Weld spatter must be kept off the front of a vertical ball screw while a saddle runs up and down behind the cover. Two fixed supports have front faces 35 mm ahead of the screw's axis, with M4 threads at x = ±26, z = 0 on the lower one and z = 598 on the upper, whose top is at z = 604; the saddle's web comes forward to 32 mm, its two ears pass at x = ±50, and a plate across the ears, 40 mm ahead of the axis, runs over the upper threads. Expect no load but a touch by hand, and a need of 120 a year.

Only 8 mm lie between the saddle's web and the plate in front of it, and the cover has to live there without touching either. A flat sheet 1.5 mm thick on the supports leaves 3 mm behind it and 3.5 mm in front. Low button heads, 2.2 mm high, therefore pass under the plate, where 4 mm cap heads would strike it. A hand can still push the sheet on to the web: 10 N at mid-height bends it 6 mm if its ends are held stiffly, and 24 mm if they can tilt. At 42 N/mm² or less it springs back, and the saddle moves only while the operator's two hands hold the start buttons.

It is 96 mm wide, 2 mm clear of each ear, and 612 mm long, from 8 mm below the lower threads to the top of the upper support. Four 4.5 mm holes hold it at the ends only, since the saddle needs everything between.

Laser-cut 5052 aluminium weighs 0.24 kg, needs no bending and is anodised.

CAD program (build123d, mm):

```python
"""Lift cover."""

from functools import cache
from build123d import *

UP = Vector(0, 0, 1)


def grid(xs, ys, zs):
    """All points with these coordinates; each is a number or several."""
    xs, ys, zs = ([v] if isinstance(v, (int, float)) else v for v in (xs, ys, zs))
    return [(x, y, z) for x in xs for y in ys for z in zs]


def pair(half, middle=0):
    return (middle - half, middle + half)


CLEARANCE = {3: 3.4, 4: 4.5, 5: 5.5, 6: 6.6, 8: 9, 10: 11}
DRILL_POINT = 0.3  # height of a 118 degree point over its diameter
HOUSING_L = 84
COVER_SCREWS_X = pair(26)
COVER_SCREW_Z = 74
OVERTRAVEL = 12
BUFFER = (12, 16, 4)
PLATE_T = 12
LIFT_STROKE = 400
SADDLE = (128, 126)
SADDLE_Z = HOUSING_L + BUFFER[1] + OVERTRAVEL + SADDLE[1] // 2
LIFT_TOP_Z = SADDLE_Z + SADDLE[1] // 2 + LIFT_STROKE + OVERTRAVEL + BUFFER[1]
COVER_T = 1.5
COVER_W = 96


def facing(at, z, x=None):
    return Plane(at, x_dir=x, z_dir=z).location


def turned(*points):
    """A body of revolution about z through (diameter, z) points."""
    return Solid.revolve(Face(Wire.make_polygon([(d / 2, 0, z) for d, z in points])), 360, Axis.Z)


def sink(section, way, spots):
    """Cuts a round hole of that section, (diameter, depth) points from its mouth, at each spot."""
    with Locations(*[facing(spot, way) for spot in spots]):
        add(turned((0, 0), *section, *([(0, section[-1][1])] if section[-1][0] else [])), mode=Mode.SUBTRACT)


def drill(d, depth, way, spots, blind=False):
    sink([(d, 0), (d, depth)] + [(0, depth + DRILL_POINT * d)] * blind, way, spots)


@cache
def make_lift_cover():
    """Lies flat, y up along the screw: the brief's z = 0 is at y = 74 here. The face z = 0 lies on the supports."""
    ends = COVER_SCREW_Z - 8, LIFT_TOP_Z + PLATE_T
    with BuildPart() as part:
        with BuildSketch():
            with Locations((0, sum(ends) / 2)):
                RectangleRounded(COVER_W, ends[1] - ends[0], 2)
        extrude(amount=COVER_T)
        drill(CLEARANCE[4], COVER_T, UP, grid(COVER_SCREWS_X, (COVER_SCREW_Z, LIFT_TOP_Z + PLATE_T / 2), 0))
    return part.part


result = make_lift_cover()
```
